- Fresh air enters a laboratory oven, and hot moist air leaves it, through two tubes in its flat rear wall. This part covers the end of one tube: air passes, fingers don't.
- Datum: the tube's axis, on the wall's outer face.
- Tube: 35 mm outside, 33 mm bore, standing 3 mm out of the wall. When hot it rises by up to 2.3 mm. A silicone grommet round it is 49 mm across and 2 mm proud.
- The wall has M4 threads 38.5 mm to the left and right.
- Air at the outlet can approach the chamber's 300 °C.
- Users may push the oven back against a wall; some air must still pass.
- For shipping, the coiled mains cord is tied to the guard's lower side.
- People touch it, so no sharp edges. Our tumbler takes parts up to 300 mm.
- 3,000 a year.

The guard must let a 33 mm tube breathe, whose bore is 855 mm². It is a small box of 1 mm DC01 steel, punched, folded, tumbled to take off the burrs, and powder coated. Whether the coat stands the hot outlet is to be tested.

The box is 58 × 60 mm and 21 mm deep. Inside, it clears the grommet by 3.5 mm or more, and its face stands 17 mm beyond the tube's end. Two 16 mm feet turn outward for the screws.

The face has 19 holes of 6.4 mm, too small for a finger, spread over 39 mm so that they cover the bore. Ten 5 mm holes in the sides bring the open area to 19 × 32.2 + 10 × 19.6 = 808 mm², nearly that of the tube. If the face is pushed against a wall, the side holes still pass air. One more 5 mm hole, in the lower wall, takes the cord's tie.

At the outlet, air near 300 °C can heat the guard far past the 70 °C or so at which steel burns skin at a touch, and the guard has no free flat large enough for a sign that warns of it. The wall's designer is therefore asked for a hot-surface sign (ISO 7010 W017), 25 mm high, beside the outlet's guard. It is on a 40 × 40 mm plate of enamelled steel, which stands the heat there, and is riveted to the wall with its centre 70 mm to the side of the tube's axis. That leaves 5 mm between the plate and the guard's foot.

The part in CadQuery (millimetres):

```python
"""Port guard. Its origin is on the tube's axis, on the outside of the guard's face, 21 mm out from the wall; z points away from the wall, y up."""

import cadquery as cq

T = 1
GUARD_W, GUARD_H, GUARD_D, GUARD_SPAN = 58, 60, 21, 77
LIP = 16

x, y = GUARD_W / 2, GUARD_H / 2

# top sheet with the side walls and their outward lips
sides = (
    cq.Workplane("XZ")
    .lineTo(x - 2 * T, 0)
    .tangentArcPoint((x, -2 * T), relative=False)
    .lineTo(x, -GUARD_D + 2 * T)
    .tangentArcPoint((x + T, -GUARD_D + T), relative=False)
    .lineTo(x + LIP, -GUARD_D + T)
    .lineTo(x + LIP, -GUARD_D)
    .lineTo(x + T, -GUARD_D)
    .tangentArcPoint((x - T, -GUARD_D + 2 * T), relative=False)
    .lineTo(x - T, -2 * T)
    .tangentArcPoint((x - 2 * T, -T), relative=False)
    .lineTo(0, -T)
    .close()
    .extrude(y - 2 * T, both=True)
    .mirror("YZ", union=True)
)

# top sheet with the end walls
ends = (
    cq.Workplane("YZ")
    .lineTo(y - 2 * T, 0)
    .tangentArcPoint((y, -2 * T), relative=False)
    .lineTo(y, -GUARD_D)
    .lineTo(y - T, -GUARD_D)
    .lineTo(y - T, -2 * T)
    .tangentArcPoint((y - 2 * T, -T), relative=False)
    .lineTo(0, -T)
    .close()
    .extrude(x - 2 * T, both=True)
    .mirror("XZ", union=True)
)

guard = (
    sides.union(ends)
    .copyWorkplane(cq.Workplane("XY"))
    .pushPoints([(0, 0)])
    .hole(6.4)
    .polarArray(8.2, 30, 360, 6)
    .hole(6.4)
    .polarArray(16.2, 0, 360, 12)
    .hole(6.4)
    .pushPoints([(-GUARD_SPAN / 2, 0), (GUARD_SPAN / 2, 0)])
    .hole(4.5)
    .copyWorkplane(cq.Workplane("YZ", origin=(GUARD_W / 2, 0, -GUARD_D / 2)))
    .rarray(10, 1, 5, 1)
    .hole(5)
    .copyWorkplane(cq.Workplane("XZ", origin=(0, -GUARD_H / 2, -GUARD_D / 2)))
    .pushPoints([(0, 0)])
    .hole(5, 4)  # for the tie of the cord
)

result = guard
```
